A small 3 V motor needs a toothed wheel on its shaft to drive a crown gear at right angles, 4.75:1. Distances along the shaft are from the motor's front face.

- Shaft: steel, 2 mm diameter, plain, with no flat or knurl, 9.5 mm long. A bearing boss takes up the first 1.6 mm.
- Crown gear: 38 teeth, module 0.5. Its teeth lie at 6.4 to 7.4 mm. Their tips are 1.6 mm from the shaft's axis, their roots 2.75 mm.
- The motor may sit a few tenths of a millimetre forward or back.
- Torque 3.5 mN m when stalled; 12,300 rpm free.
- Must not slip on the shaft in dry or damp rooms, and is fitted by pressing.
- 4,000 a year.

The ratio gives 8 teeth, and that leaves little material: 1.5 mm root radius round a 2 mm shaft, so a wall of 0.53 mm. It has to stretch as it is pressed on, and nylon does that without splitting. The bore is 1.93 mm, 0.07 mm tight, gauged between 1.90 and 1.965 mm so that the widest still grips after the nylon has swollen in damp air.

Stall asks only 3.5 N at the shaft's surface. At the widest bore I estimate 9 MPa of grip over 40 mm², or about 72 N with a friction of 0.2; the 0.3 mm chamfers of the bore's mouth and the shaft's end leave 6.4 mm of length to grip. How much creep takes away is to be tested.

A collar 2 mm long at the motor's end ties the roots of the teeth together. The remaining 5 mm of tooth reaches well past both ends of the crown's teeth, so the motor's exact place does not matter. The mould feeds all round the bore, which avoids a weld line in the stretched wall.

CAD program (build123d, mm):

```python
"""Pinion. z = 0 is its motor end, 2.5 mm from the motor's front face; its other end is flush with the shaft's."""

import math
from build123d import *

LEAD_IN = 0.3  # chamfer of the bore's mouth, at the motor's end
MODULE, PRESSURE_ANGLE, SHIFT, THINNING = 0.5, 20, 0.3, 0.05
MOTOR_TEETH = 8
SMALL_TEETH = 12
LARGE_TEETH = 42
TOOTH_FORM = {MOTOR_TEETH: (SHIFT, 1.5, 2.6, 0), SMALL_TEETH: (SHIFT, 2.45, 3.65, 0.04), LARGE_TEETH: (-SHIFT, 9.7, 11, 0.25)}
PINION_L, PINION_COLLAR, PINION_BORE = 7, 2, 1.93  # 0.07 tight on the motor's plain shaft; the collar ties the teeth's roots
UP = (Align.CENTER, Align.CENTER, Align.MIN)
DOWN = (Align.CENTER, Align.CENTER, Align.MAX)


def polar(radius, angle):
    return Vector(radius * math.cos(angle), radius * math.sin(angle))


def mouths(places, diameter, z, way):
    """The lead-ins of bores that open at z; way is 1 where they open upward, -1 downward."""
    with BuildPart() as cones:
        with Locations(*(Plane((x, y, z), z_dir=(0, 0, way)) for x, y in places)):
            Cone(diameter / 2 - LEAD_IN, diameter / 2 + LEAD_IN, 2 * LEAD_IN, align=DOWN)
    return cones.part


def gear_outline(teeth, z=0, turn=0.0):
    """Involute teeth; the first lies on +x, turned by that part of a pitch."""
    angle, pitch_r = math.radians(PRESSURE_ANGLE), MODULE * teeth / 2
    shift, root_r, tip_r, flare = TOOTH_FORM[teeth]
    base_r, foot_r = pitch_r * math.cos(angle), root_r - 0.2
    thickness = MODULE * (math.pi / 2 + 2 * shift * math.tan(angle)) - THINNING

    def half(radius):
        roll = math.acos(min(base_r / radius, 1))
        return thickness / (2 * pitch_r) + (math.tan(angle) - angle) - (math.tan(roll) - roll)

    flank = (base_r, base_r + 0.4 * (tip_r - base_r), tip_r)
    with BuildSketch() as tooth:
        with BuildLine():
            for side in (-1, 1):
                ThreePointArc(*(polar(r, side * half(r)) for r in flank))
            ThreePointArc(*(polar(tip_r, side * half(tip_r)) for side in (-1, 0, 1)))
            foot = half(base_r) + flare / foot_r
            Polyline(polar(base_r, -half(base_r)), polar(foot_r, -foot), polar(foot_r, foot), polar(base_r, half(base_r)))
        make_face()
    with BuildSketch(Plane.XY.offset(z)) as sketch:
        Circle(root_r)
        with PolarLocations(0, teeth, turn * 360 / teeth):
            add(tooth.sketch)
    return sketch.sketch


with BuildPart() as pinion:
    Cylinder(TOOTH_FORM[MOTOR_TEETH][2] + 0.1, PINION_COLLAR, align=UP)
    extrude(gear_outline(MOTOR_TEETH, PINION_COLLAR), PINION_L - PINION_COLLAR)
    Hole(PINION_BORE / 2)
    add(mouths([(0, 0)], PINION_BORE, 0, -1), mode=Mode.SUBTRACT)

result = pinion.part
```
